- Grips work in a hand-tightened three-jaw scroll chuck, from the third of three guides 120° apart. Datum: chuck axis and front face.
- Guide: radial, open at 31.5 mm radius; width 10 mm to 1.2 mm deep, then 6 to 5.5, then 10 to 10.5.
- Scroll below: spiral land 2.2 mm wide and high, top 8 mm deep, 5 mm pitch, its middle growing anticlockwise from 15.5 mm radius, seen from the front. Jaws closed, it crosses this guide at 20.43 and 25.43 mm.
- Each guide anticlockwise meets the land a third of a pitch further out. Guides carry one, two or three dots; mix-ups must show.
- Work: bars of 3 to 28 mm, discs of 30 to 50 mm held by the rim, without spare jaws, centred within 0.15 mm.
- Load: 500 N radial grip, 155 N sideways.
- Room: 25 mm above the face.
- Chips, cutting oil. 1,500 a year.

One jaw has to hold both bars and discs, so it must work either way round. Its four teeth are ovals, 2.7 mm thick in the 2.8 mm spiral groove. Both flanks curve at 14.4 mm radius, the tightest on the land, so they bear near the middle in either direction. Reversed, it changes places with the second guide's jaw to keep the stagger. Three dots on its side identify it.

A square end 9.9 mm wide would meet its neighbours 2.9 mm from the axis and miss a 3 mm bar. The nose is therefore a 120° wedge with a small flat.

For discs, the steps at 18 and 8.5 mm face inward. The position that grips 31 mm on the low step grips 50 mm on the high one. Undercuts 2 mm high clear the disc's corner, so thinner discs need packing.

The sides have 0.05 mm clearance each; the neck has 0.25 mm, so the wide sides guide it sideways, not the neck. I mill it from 42CrMo4, harden it against wear from chips and grind the sides. Centring is to be tested in the assembled chuck.

CAD program (build123d, mm):

```python
"""Jaw 3."""

import math
from build123d import *

PLAY = 0.05
CHUCK_D = 63
CHUCK_ANGLE = 6
SCROLL_Z = -8
GUIDE_W = 10
RIB_TOP = -1.2
RIB_BOTTOM = -5.5
RING_ANGLE = -109
DOT_D = 2
DOT_H = 0.3
DOT_STEP = 3
JAW_DOT = (13, 3)
SPIRAL_PITCH = 5
SPIRAL_R = 15.5
LAND_W = 2.2
JAW_NOSE, JAW_STEPS, JAW_RELIEF_W, JAW_RELIEF_H = 0.5, [(28.5, 1.5), (18, 6), (8.5, 11)], 1, 2
JAW_TOOTH_H = 2
JAW_TOOTH_PLAY = 0.1
JAW_NECK = 5.5
JAW_W, JAW_FOOT = GUIDE_W - 2 * PLAY, SCROLL_Z + 0.1
LEAN = SPIRAL_PITCH / (2 * math.pi)  # the spiral's centres of curvature lie so far beside a jaw's middle
TOOTH_R = SPIRAL_R - LAND_W / 2  # oval teeth at the spiral's smallest radius, so that the jaws also go in reversed


def jaw_teeth(number):
    """Inner and outer flank of each tooth on the jaw's middle line; each jaw's first tooth is a third of a pitch further out, so they go in 1, 2, 3."""
    land = SPIRAL_R + SPIRAL_PITCH * (CHUCK_ANGLE + 120 * (number - 1) - RING_ANGLE) / 360
    gap = (LAND_W + JAW_TOOTH_PLAY) / 2
    starts = [land + gap + k * SPIRAL_PITCH for k in range(-3, 4)]
    return [(x, x + SPIRAL_PITCH - 2 * gap) for x in starts if x < JAW_STEPS[0][0] - 2]


def jaw_dots(number):
    return [Pos(JAW_DOT[0] - k * DOT_STEP, -JAW_W / 2, JAW_DOT[1]) * Rot(X=90) for k in range(number)]


def jaw_outline(radius):
    with BuildSketch() as outline:
        flank = JAW_W / 2 / math.tan(math.radians(60))
        land = JAW_NOSE * math.tan(math.radians(60))
        Polygon((JAW_NOSE, land), (JAW_NOSE, -land), (flank, -JAW_W / 2), (radius, -JAW_W / 2), (radius, JAW_W / 2), (flank, JAW_W / 2), align=None)
        Circle(radius, mode=Mode.INTERSECT)
    return outline.sketch


number = 3

with BuildPart() as jaw:
    with BuildSketch(Plane.XY.offset(JAW_FOOT)):
        for inner, outer in jaw_teeth(number):
            with BuildSketch(mode=Mode.PRIVATE) as tooth:
                add(jaw_outline(JAW_STEPS[0][0]))
                for centre in ((outer - TOOTH_R, LEAN), (inner + TOOTH_R, -LEAN)):
                    with Locations(centre):
                        Circle(math.hypot(TOOTH_R, LEAN), mode=Mode.INTERSECT)
            add(tooth.sketch)
    extrude(amount=-JAW_TOOTH_H)
    floor = JAW_FOOT
    for radius, top in JAW_STEPS:
        relief = JAW_RELIEF_H if floor > 0 else 0
        extrude(Pos(Z=floor) * jaw_outline(radius - JAW_RELIEF_W), amount=top - floor)
        extrude(Pos(Z=floor + relief) * jaw_outline(radius), amount=top - floor - relief)
        floor = top
    with Locations(*[(0, side * (JAW_NECK + GUIDE_W) / 2, (RIB_TOP + RIB_BOTTOM) / 2) for side in (-1, 1)]):
        Box(CHUCK_D, GUIDE_W, RIB_TOP - RIB_BOTTOM + PLAY, mode=Mode.SUBTRACT)
    with Locations(*jaw_dots(number)):
        Hole(DOT_D / 2, DOT_H)

result = jaw.part
```
